The body of a tunnel rover needs a removable cover that sheds drips from its roof and sides. Sizes are in mm from the middle of the frame's top; y runs to the rear.
- Frame: 340 wide, 160 high, end plates' outer faces at y = ±390. Its top edges along the sides are rounded by at least 1.5, and its square corner posts end 1 below the top.
- M5 nuts in its sides at y = ±377, 128 down.
- A battery switch stands 26 out from the rear plate and needs shelter from above.
- An instrument deck 268 wide covers the top from y = -369 to -297.5. Its tongues, 3 thick, lie on the frame's top: 76 wide at x = -96 to y = -256; 92 wide at x = 70 to y = -241, and 126 wide there to y = -277.
- Boxes on the tongues overhang them by 2 to 4, with their undersides 3 up. They stay when the cover comes off.
- Three cable plugs a side, 24 across, at y = 115, 152 and 185, 84 to 110 down. The front cable bends forwards.
- 20 a year.

The cover must leave without disturbing the boxes, so it slides rearwards under them and then lifts. A roof of 1.52 mm sheet passes below their undersides, 3 mm up. 5052 folds well at that thickness, and one laser-cut blank with two bends needs no tooling of its own.

The roof starts at y = -297 and is notched round the tongues with 1 mm of gap. The boxes overhang by more than that, so they hide the notches. Ahead of the roof the walls stop 21 mm lower. Drips still get in there: the deck leaves 36 mm bare on each side, and the frame's side rail closes only 20 mm of it, so a gap of 16 mm stays open. The deck must be widened to 348 mm, to shed them 2 mm outside the walls. The cover must then slide back 93 mm before it lifts, with the front cables unplugged.

The walls stand 0.3 mm off the frame on each side, so the cover slides freely; four M5 screws spring them in. Each wall has an opening 158 wide, from 43 mm below the roof down to the open edge. It clears all three plugs and leaves most room in front, where the cable bends. The tail runs to y = 420, 30 mm past the rear plate, and so covers the battery switch.

CAD program (CadQuery, mm):

```python
"""Cover. Its origin is the middle of the frame's top, level with the roof's underside. It slides back from under the two boxes, and lifts off."""

import cadquery as cq

THIN, PLATE = 1.52, 3.04  # aluminium sheet; THIN is also the inside bend radius
CLEAR = {3: 3.4, 4: 4.5, 5: 5.5, 6: 6.6, 8: 9}
PROFILE = 20
FRAME_END = 387  # half the frame's length, without its end plates
END_Y = FRAME_END - PROFILE / 2
BODY_W, BODY_FOOT, BODY_H = 340, 240, 160
BODY_TOP = BODY_FOOT + BODY_H
MID_HEADER_Y = -285
ROOF_FRONT, COVER_END, COVER_FOOT, COVER_NOSE_TOP, COVER_PLAY, COVER_SCREW_Z = -297, 420, 238, 379, 0.3, 272  # the walls spring in at their screws
OPENING = (50, 208, 357)  # from, to, top
RADIO_X = -96
RADIO = (84, 45, 24)
INTERFACE_X = 70
INTERFACE = (100, 60, 60)
INTERFACE_FOOT = (130, 20)
TONGUE_INSET = 4
TONGUE_GAP = 1
SIDES = (-1, 1)

COVER_X = BODY_W / 2 + COVER_PLAY  # inside of the walls
TONGUES = [(RADIO_X, RADIO[0] - 2 * TONGUE_INSET, ROOF_FRONT + RADIO[1] - TONGUE_INSET), (INTERFACE_X, INTERFACE[0] - 2 * TONGUE_INSET, ROOF_FRONT + INTERFACE[1] - TONGUE_INSET),
           (INTERFACE_X, INTERFACE_FOOT[0] - TONGUE_INSET, MID_HEADER_Y + (INTERFACE_FOOT[1] - TONGUE_INSET) / 2)]  # middle, width, rear edge


def tongues(gap=0):
    plan = cq.Workplane()
    for x, wide, back in TONGUES:
        plan = plan.union(
            cq.Workplane(origin=(x, ROOF_FRONT - PROFILE, 0))
            .box(wide + 2 * gap, back + gap - ROOF_FRONT + PROFILE, THIN, centered=(True, False, False))
        )
    return plan.edges("|Z").filter(lambda e: e.Center().y > ROOF_FRONT).fillet(1)


foot = COVER_FOOT - BODY_TOP
front, length = -(FRAME_END + PLATE), FRAME_END + PLATE + COVER_END

inside = (
    cq.Workplane(origin=(0, front, foot))
    .box(2 * COVER_X, length, -foot, centered=(True, False, False))
    .edges("|Y and >Z").fillet(THIN)
)
cover = (
    cq.Workplane(origin=(0, front, foot))
    .box(2 * (COVER_X + THIN), length, THIN - foot, centered=(True, False, False))
    .edges("|Y and >Z").fillet(2 * THIN)
    .cut(inside)
)

# the nose is left open for the deck
nose = (
    cq.Workplane("YZ")
    .moveTo(ROOF_FRONT - BODY_H / 2, COVER_NOSE_TOP - BODY_TOP + BODY_H / 2)
    .rect(BODY_H, BODY_H)
    .extrude(BODY_W, both=True)
)
opening = (
    cq.Workplane("YZ")
    .moveTo((OPENING[0] + OPENING[1]) / 2, OPENING[2] - BODY_TOP - BODY_H / 2)
    .rect(OPENING[1] - OPENING[0], BODY_H)
    .extrude(BODY_W, both=True)
)
screws = (
    cq.Workplane("YZ")
    .pushPoints([(s * END_Y, COVER_SCREW_Z - BODY_TOP) for s in SIDES])
    .circle(CLEAR[5] / 2)
    .extrude(BODY_W, both=True)
)

result = cover.cut(nose).cut(opening).cut(screws).cut(tongues(TONGUE_GAP))
```
